The base is the wall-side half of an outdoor IP65 box for 1000 V DC; 20,000 a year. From the centre of its back (X right, Y up, Z out), it carries a rail on screws at X ±72, Z 15, wall lugs at X ±74, Y ±63, and two guard bearings on screws at X -83, Y ±87 and ±98, Z 101. It supports the guard's free edge at X 85, Z 104, a door on 4 mm pins at X -104.5, Y ±63.5, Z 109, and a latch pin at X 102, Z 95. The shut latch's link rests on it at X 96, Y ±16.5, Z 83, and a padlock ties it to the door through a 5.5 mm hole at X 102, Y -75. The door's foam, on a 178 × 208 mm line at Z 109, is pressed in by 2.6 mm. Six M12 entries pass the bottom wall at X -60, 0 and 60, Z 22 and 48. Each hinge takes 145 N sideways. A 4.2 mm wire is held on the floor at X -47.

It must insulate, seal and carry everything else, and machining afterwards would add cost at this volume, so it is injection moulded in UV-stabilised PC V0 with 3 mm walls and 1° of draft.

- A tongue 1.5 mm wide and 2.7 mm high stands on the seal line and presses into the foam.
- All screw pilots are blind. Those for the wall lugs enter from behind into bosses that stay closed by 3 mm.
- The posts under the guard are hollowed from outside, which keeps the walls even.
- Windows from front and back alternate along the hinge eyes, so the two mould halves form most of each pin bore. Slides form the last 4 mm at each hinge's outer end, the entries and the latch bore.
- Gussets 2.5 mm thick run from the hinge eyes 46 mm down the side wall, to carry the sideways load.
- Jaws 3.8 mm apart at the floor pinch the wire by about 0.3 mm.

CAD program (FreeCAD, mm):

```python
"""Base."""

import FreeCAD as App
import Part
from FreeCAD import Vector
from math import copysign, cos, radians, sin, tan

WIDTH, HEIGHT, CORNER_R, FLANGE_R = 190, 220, 13, 16
JOINT = 109  # from the wall to the face where base and door meet
WALL, DRAFT, PLAY = 3, 1, 0.25
SIDES = (1, -1)
ROOM_INSET = 8
TONGUE_INSET = 5.25
TONGUE_W, TONGUE_H = 1.5, 2.7
POST_X, POST_Y, POST_Z, POST_PILOT = 83, 98, JOINT - 8, 10
LEDGE_X, LEDGE_L, LEDGE_Z = 85, 110, JOINT - 5
FIXING_X, FIXING_Y = 74, 63
FIXINGS = [(i * FIXING_X, j * FIXING_Y) for i in SIDES for j in SIDES]
SPARE_BOSSES = [(i * 21, FIXING_Y) for i in SIDES]
FLOOR_PADS = [(i * 23.5, i * 41) for i in SIDES]
BOSS_D, FIXING_H, SPARE_H, PAD_D = 9, 19, 9, 11
PILOT_LARGE = 3.6
PILOT_SMALL = 2.5
PIN_FREE = 4.2
RING_GAP = 0.9
HINGE_X, HINGE_Y, HINGE_R = -104.5, 63.5, 4.5
HINGE_L, KNUCKLE_L, HINGE_END = 74, 31, 4
FRONT_WINDOWS = [(17, 5), (30, 6)]  # distance from the hinge's middle, length
BACK_WINDOW = (23.25, 8)
STRIP_L = 2 * HINGE_Y + HINGE_L
HINGE_GUSSETS, GUSSET_T, GUSSET_Z = (17.5, 34), 2.5, 60  # behind the hinges
EYE_X, EYE_Y, EYE_END, EYE_W, EYE_D = 102, -75, 109.5, 21, 5.5
LATCH_X, LATCH_Z = 102, JOINT - 14  # depth of the pivot
LUG_R, LUG_T, LUG_SPAN = 5, 5, 52
LINK_L = 12
LINK_R = 4
LINK_W = LUG_SPAN - 2 * LUG_T - 2 * PLAY
LINK_SHUT = 100
REST_X, REST_Y, REST_Z = LATCH_X + LINK_L * cos(radians(LINK_SHUT)) - LINK_R, 16.5, LATCH_Z - LINK_L * sin(radians(LINK_SHUT))
PIVOT_Y = 92.5
PIVOT_PITCH = 11
CATCH_W = 22
RAIL_H = 7.5
RAIL_TROUGH = 27
RAIL_SCREW_X = 72
RAIL_Z = 15  # leaves room for the screws and the negative wire
RAIL_FACE = RAIL_Z + RAIL_H
MODULE = 18
HOLDER_X = -76
SPD_X = HOLDER_X + 1.5 * MODULE
GLAND_HOLE = 12.3
GLAND_PITCH = 60
FRONT_ROW, BACK_ROW = 48, 22
INLETS = [(-GLAND_PITCH, FRONT_ROW), (-GLAND_PITCH, BACK_ROW)]
OUTLETS = [(0, FRONT_ROW), (GLAND_PITCH, FRONT_ROW), (GLAND_PITCH, BACK_ROW)]
ENTRY_HOLES = INLETS + OUTLETS + [(0, BACK_ROW)]  # the last takes the breather
WIRE_D = 4.2
LEAD_X = SPD_X + 2
JAW_Y, JAW_T, JAW_L, JAW_TOP, JAW_GAP = 25, 1.8, 6, RAIL_Z - 1, WIRE_D - 0.4


def join(shape, tools):
    return shape.fuse(tools).removeSplitter()


def placed(shape, at):
    """Copies of a shape at these XY places."""
    return [shape.translated(Vector(x, y, 0)) for x, y in at]


def edges_at(shape, z):
    return [e for e in shape.Edges if abs(e.CenterOfMass.z - z) < 0.01]


def rectangle(w, h, r, z):
    """A wire with corners r at this height."""
    x, y = w / 2 - r, h / 2 - r
    if not r:
        corners = [Vector(-x, -y, z), Vector(x, -y, z), Vector(x, y, z), Vector(-x, y, z)]
        return Part.makePolygon(corners + corners[:1])
    arcs = [
        Part.makeCircle(r, Vector(i * x, j * y, z), Vector(0, 0, 1), start, start + 90)
        for i, j, start in ((1, 1, 0), (-1, 1, 90), (-1, -1, 180), (1, -1, 270))
    ]
    edges = []
    for arc, following in zip(arcs, arcs[1:] + arcs[:1]):
        edges += [arc, Part.makeLine(arc.Vertexes[-1].Point, following.Vertexes[0].Point)]
    return Part.Wire(edges)


def block(w, h, z0, z1, r=0, taper=DRAFT):
    """A block with corners r that narrows from z0 to z1."""
    inset = abs(z1 - z0) * tan(radians(taper))
    end = rectangle(w - 2 * inset, h - 2 * inset, r - inset if r else 0, z1)
    return Part.makeLoft([rectangle(w, h, r, z0), end], True, True)


def outline(inset, z0, z1, r=CORNER_R):
    """A block that follows the box's outline."""
    return block(WIDTH - 2 * inset, HEIGHT - 2 * inset, z0, z1, r - inset)


def boss(d, z0, z1, at, taper=0):
    r, h = d / 2, z1 - z0
    if taper:
        one = Part.makeCone(r, r - h * tan(radians(taper)), h)
        one = one.rotated(Vector(0, 0, 0), Vector(0, 0, 1), 90)  # hides the seam in the rail's ribs
    else:
        one = Part.makeCylinder(r, h)
    return placed(one.translated(Vector(0, 0, z0)), at)


def polygon(corners, x=0, z=0):
    """A face with these XZ corners, measured from (x, z)."""
    points = [Vector(x + i, 0, z + j) for i, j in corners]
    return Part.Face(Part.makePolygon(points + points[:1]))


def lug(profile, width, ys, parting):
    """An XZ profile made wide along Y, its ends drafted both ways from Z = parting."""
    one = profile.translated(Vector(0, -width, 0)).extrude(Vector(0, 2 * width, 0))
    tip = width / 2 / tan(radians(DRAFT))
    corners = [(-width / 2, parting), (0, parting - tip), (width / 2, parting), (0, parting + tip)]
    points = [Vector(-WIDTH, y, z) for y, z in corners]
    ends = Part.Face(Part.makePolygon(points + points[:1])).extrude(Vector(2 * WIDTH, 0, 0))
    return placed(one.common(ends), [(0, y) for y in ys])


def cheeks(span, thickness):
    """Width and Y of two eyes; the upper one is thinner, to leave room for its pin's clip."""
    return [(width, j * (span - width) / 2) for j, width in zip(SIDES, (thickness + PLAY - RING_GAP, thickness))]


def bore(d, length, at):
    """Cylinders along Y."""
    pins = []
    for x, y, z in at:
        pin = Part.makeCylinder(d / 2, length)
        pin.Placement = App.Placement(Vector(x, y + length / 2, z), App.Rotation(Vector(1, 0, 0), 90))
        pins.append(pin)
    return pins


def root_fillet(part, z, r):
    """Rounds the corner where a wall stands on the flat ring at this height."""
    ring = [f for f in part.Faces if abs(f.CenterOfMass.z - z) < 0.01][0]
    inner = [w for w in ring.Wires if not w.isSame(ring.OuterWire)]
    return part.makeFillet(r, [e for w in inner for e in w.Edges])


def hinge_ys(offset):
    return [i * HINGE_Y + j * offset for i in SIDES for j in SIDES]


def tub(grow):
    """The room in the base (grow = 0), or its outside (grow = WALL)."""
    x, y = WIDTH / 2 - ROOM_INSET, HEIGHT / 2 - ROOM_INSET
    shape = outline(ROOM_INSET - grow, JOINT, WALL - grow)
    shape = shape.makeFillet(2.5 + grow, edges_at(shape, WALL - grow))
    for w, h, top, at in (
        (17, 17, LEDGE_Z - grow, [(x, j * y) for j in SIDES]),  # corner posts
        (26, 38, POST_Z - grow, [(-x, j * y) for j in SIDES]),  # posts under the guard's pivots
        (20, LEDGE_L, LEDGE_Z - grow, [(LEDGE_X + 10, 0)]),  # ledge for the guard
    ):
        shape = shape.cut(placed(block(w - 2 * grow, h - 2 * grow, top, -1, 4 - grow, -DRAFT), at))
    return shape


flange = outline(0, JOINT, JOINT - WALL, FLANGE_R)
strip = placed(block(8, STRIP_L - 2, JOINT, JOINT - WALL), [(HINGE_X + HINGE_R + 4.75, 0)])  # hinge strip
land = placed(block(8, LINK_W - 2, JOINT, JOINT - WALL), [(LATCH_X - LINK_R - 4, 0)])  # land under the door's bead
base = join(tub(WALL), [flange] + strip + land)
base = root_fillet(base, JOINT - WALL, 1.5)

# Padlock eye
eye = block(2 * EYE_W, EYE_W, JOINT, JOINT - WALL, 10).translated(Vector(EYE_END - EYE_W, EYE_Y, 0))
eye = eye.common(Part.makeBox(EYE_W, 2 * EYE_W, WALL, Vector(WIDTH / 2 - 1, EYE_Y - EYE_W, JOINT - WALL)))
eye = eye.cut(boss(EYE_D, JOINT - WALL, JOINT, [(EYE_X, EYE_Y)]))
base = join(base, [eye])

tongue = outline(TONGUE_INSET, JOINT, JOINT + TONGUE_H)  # sealing tongue
tongue = tongue.cut(outline(TONGUE_INSET + TONGUE_W, JOINT + TONGUE_H, JOINT))
tongue = tongue.makeFillet(0.6, edges_at(tongue, JOINT + TONGUE_H))
base = join(base, [tongue])

start = Vector(HINGE_X + HINGE_R, 0, JOINT)
end = Vector(HINGE_X + (HINGE_R**2 - WALL**2) ** 0.5, 0, JOINT - WALL)
barrel = Part.Arc(start, Vector(HINGE_X - HINGE_R, 0, JOINT), end).toShape()
leaf = Part.makePolygon([end, Vector(HINGE_X + 13, 0, JOINT - WALL), Vector(HINGE_X + 13, 0, JOINT), start])
hinge = Part.Face(Part.Wire([barrel] + leaf.Edges))
base = join(base, lug(hinge, (HINGE_L - KNUCKLE_L) / 2, hinge_ys((HINGE_L + KNUCKLE_L) / 4), JOINT))

low, high = Vector(LATCH_X, 0, LATCH_Z - LUG_R), Vector(LATCH_X, 0, LATCH_Z + LUG_R)
nose = Part.Arc(low, Vector(LATCH_X + LUG_R, 0, LATCH_Z), high).toShape()
nose = Part.Face(Part.Wire([nose, Part.makeLine(high, low)]))
latch = polygon([(-15, -8), (1.5, -4.7), (3, 3.9), (-8, 12), (-15, 12)], LATCH_X, LATCH_Z)
for width, y in cheeks(LUG_SPAN, LUG_T):
    base = join(base, lug(latch, width, [y], JOINT) + lug(nose, width, [y], JOINT))

# Stops the link; the lever's tail swings under its slant
rise, lean = JOINT - WALL - REST_Z, tan(radians(DRAFT))
rest = polygon([(rise * lean, rise), (-9, rise), (-9, 6), (-0.6, -1), (-lean, -1)], REST_X, REST_Z)
base = join(base, lug(rest, WALL, [j * REST_Y for j in SIDES], JOINT))

wall_x = ROOM_INSET - WIDTH / 2
gusset = polygon([(wall_x, JOINT - WALL), (HINGE_X, JOINT - WALL), (wall_x, GUSSET_Z)])
base = join(base, lug(gusset, GUSSET_T, [y for at in HINGE_GUSSETS for y in hinge_ys(at)], JOINT))

pivot_screws = [(-POST_X, j * PIVOT_Y + k * PIVOT_PITCH / 2) for j in SIDES for k in SIDES]
posts = ((POST_Z, pivot_screws), (LEDGE_Z, [(POST_X, j * POST_Y) for j in SIDES]))
for top, screws in posts:  # bosses under the posts' tops
    base = join(base, placed(block(6.5, 6.5, top, top - POST_PILOT - 2, 3), screws))
base = base.cut(tub(0))
ramp = polygon([(1.9, 0), (-0.5, 0), (-0.5, -6)], LEDGE_X, LEDGE_Z)  # leads the guard's catch over the ledge
base = base.cut(lug(ramp, CATCH_W + 3, [0], JOINT))

# Bosses and screw holes; each is blind, so the room stays sealed
rail_screws = [(i * RAIL_SCREW_X, 0) for i in SIDES]
ribs = placed(block(2, RAIL_TROUGH - 4, WALL, RAIL_Z), rail_screws)
base = join(base, boss(BOSS_D, WALL, RAIL_Z, rail_screws, DRAFT) + ribs)
base = join(base, boss(BOSS_D, WALL, SPARE_H, SPARE_BOSSES, DRAFT))
base = base.cut(boss(PILOT_LARGE, WALL - 0.8, RAIL_Z, rail_screws + SPARE_BOSSES))
base = join(base, boss(PAD_D, WALL, WALL + 1, FLOOR_PADS, DRAFT))
base = join(base, placed(block(19, 15, WALL, WALL + 1, 4), [(x + copysign(2, x), y) for x, y in FIXINGS]))  # fixing pads
base = join(base, boss(BOSS_D, WALL, FIXING_H, FIXINGS, DRAFT))
base = base.cut(boss(PILOT_LARGE, 0, FIXING_H - WALL, FIXINGS))  # for the wall lugs
for top, screws in posts:
    base = base.cut(boss(PILOT_SMALL, top - POST_PILOT, top, screws))
stop = block(1.5, 12, RAIL_FACE + 3, WALL, taper=-DRAFT)  # left stop of the row
base = join(base, placed(stop, [(HOLDER_X - MODULE / 2 - 0.75, 0)]))
jaw = block(JAW_T, JAW_L, WALL, JAW_TOP, 0.8)  # rounded, to lead the wire in
jaw = jaw.makeFillet(0.5, edges_at(jaw, JAW_TOP))
base = join(base, placed(jaw, [(LEAD_X + i * (JAW_GAP + JAW_T) / 2, j * JAW_Y) for i in SIDES for j in SIDES]))
jaw_roots = [
    e for e in edges_at(base, WALL)
    if abs(e.CenterOfMass.x - LEAD_X) < JAW_GAP / 2 + JAW_T + 0.1
    and abs(abs(e.CenterOfMass.y) - JAW_Y) < JAW_L / 2 + 0.1
]
base = base.makeFillet(0.6, jaw_roots)

# Pin bores and cable entries
base = base.cut(bore(PIN_FREE, HINGE_L - HINGE_END, [(HINGE_X, j * (HINGE_Y + HINGE_END / 2 + PLAY), JOINT) for j in SIDES]))
for offset, length in FRONT_WINDOWS:
    window = block(PIN_FREE, length, JOINT, JOINT + HINGE_R, taper=-DRAFT)
    base = base.cut(placed(window, [(HINGE_X, y) for y in hinge_ys(offset)]))
offset, length = BACK_WINDOW
window = block(PIN_FREE, length, JOINT, JOINT - HINGE_R, taper=-DRAFT)
base = base.cut(placed(window, [(HINGE_X, y) for y in hinge_ys(offset)]))
base = base.cut(bore(PIN_FREE, LUG_SPAN, [(LATCH_X, 0, LATCH_Z)]))
base = base.cut(bore(GLAND_HOLE, 4 * WALL, [(x, ROOM_INSET - HEIGHT / 2, z) for x, z in ENTRY_HOLES]))

result = base
Part.show(result)
```
